- Shows which of three positions a switch lever points to: up for 0, left for 1, right for 2.
- It covers the front of a door frame 90 mm square, and must go on by hand without tools.
- Datum: the frame's front face, z = 0, outward positive, and the lever's axis.
- Frame: opening 35.25 across. Two slots 2.4 × 5.5 at x ±26.1, y 0. Behind each, towards the axis, a catch reaches out to x ±24.9 and ends at z -9.5.
- Driver: turns in the opening, up to 35 across.
- Lever: its round knob, 58 across, turns above the plate from z 1.9, and hides what lies under it.
- No load beyond touch and cleaning; outside of a cabinet door.
- 10,000 a year, one for each switch.

The plate carries no load, but its hooks must bend once, so it is moulded in ABS with the hooks in one piece.

- **Plate:** 88.5 mm square and 1.5 mm thick, which leaves 0.4 mm under the turning knob. The 36 mm hole clears the driver by 0.5 mm all round.
- **Marks:** three ticks, 6 × 1.2 mm and 0.5 mm deep, stand up, left and right. They run from radius 34 to 40, outside the knob's 29, so the knob never covers them. Ticks alone are all alike and don't tell 0 from 1 or 2, so someone could take a live position for off. The figures 0, 1 and 2 therefore stand each beside its tick, 5 mm high and 0.5 mm deep; they keep within the same radii, so there too the knob leaves them in view.
- **Hooks:** two, 5 mm wide and 1.4 mm thick at the root, reach 9.5 mm back to the catches. The barbs give way by 0.5 mm going in; the strain is 1.5 × 1.4 × 0.5/9.5² = 1.2%, which ABS stands.
- **Windows:** a 2 × 7 mm opening over each barb lets a pin of the mould form its underside, so no slide is needed. Both openings lie under the knob, out of sight.

CAD program (build123d, mm):

```python
"""Legend plate. Here z = 0 is the plate's own front face, 1.5 mm in front of the frame's."""

from build123d import *

LEGEND = 88.5
LEGEND_T = 1.5
TICK_R = 37
SEAL_D = 35
SNAP_X, SNAP_Z = 25, -11
CUT = Mode.SUBTRACT


def four(x, y, about=(0,)):
    """A place and its mirror images, about each of the given x."""
    return sorted({(x0 + i * x, j * y) for x0 in about for i in (1, -1) for j in (1, -1)})


with BuildPart() as legend:
    with BuildSketch():
        RectangleRounded(LEGEND, LEGEND, 2)
        Circle(SEAL_D / 2 + 0.5, mode=CUT)
        with Locations(*four(SNAP_X - 0.9, 0)):
            Rectangle(2, 7, mode=CUT)
    extrude(amount=-LEGEND_T)
    chamfer(legend.faces().sort_by(Axis.Z)[-1].outer_wire().edges(), 0.5)
    with BuildSketch():
        with PolarLocations(TICK_R, 3, 0, 270):
            Rectangle(6, 1.2)
        # Figures, 5 high, drawn as outlines so that no font is needed
        with Locations((4, TICK_R)):  # 0, up
            RectangleRounded(3.2, 5, 1.2)
            RectangleRounded(1.6, 3.4, 0.4, mode=CUT)
        with Locations((-TICK_R, 5)):  # 1, left
            Polygon((-0.4, -2.5), (0.4, -2.5), (0.4, 2.5), (-0.3, 2.5), (-1.4, 1.6), (-1.4, 0.7), (-0.4, 1.5), align=None)
        with Locations((TICK_R, 5)):  # 2, right
            Polygon((-1.6, -2.5), (1.6, -2.5), (1.6, -1.7), (-0.8, -1.7), (-0.8, -0.4), (1.6, -0.4),
                    (1.6, 2.5), (-1.6, 2.5), (-1.6, 1.7), (0.8, 1.7), (0.8, 0.4), (-1.6, 0.4), align=None)
    extrude(amount=-0.5, mode=CUT)
    with BuildSketch(Plane.XZ), Locations((SNAP_X, SNAP_Z - 0.05)):  # snap hooks
        root = -LEGEND_T - SNAP_Z + 0.05
        Polygon((0, 0), (-0.6, 0), (-0.6, -0.6), (0.4, -2.5), (1.2, -2.5), (1.5, root), (0.1, root), align=None)
        mirror(about=Plane.YZ)
    extrude(amount=2.5, both=True)

result = legend.part
```
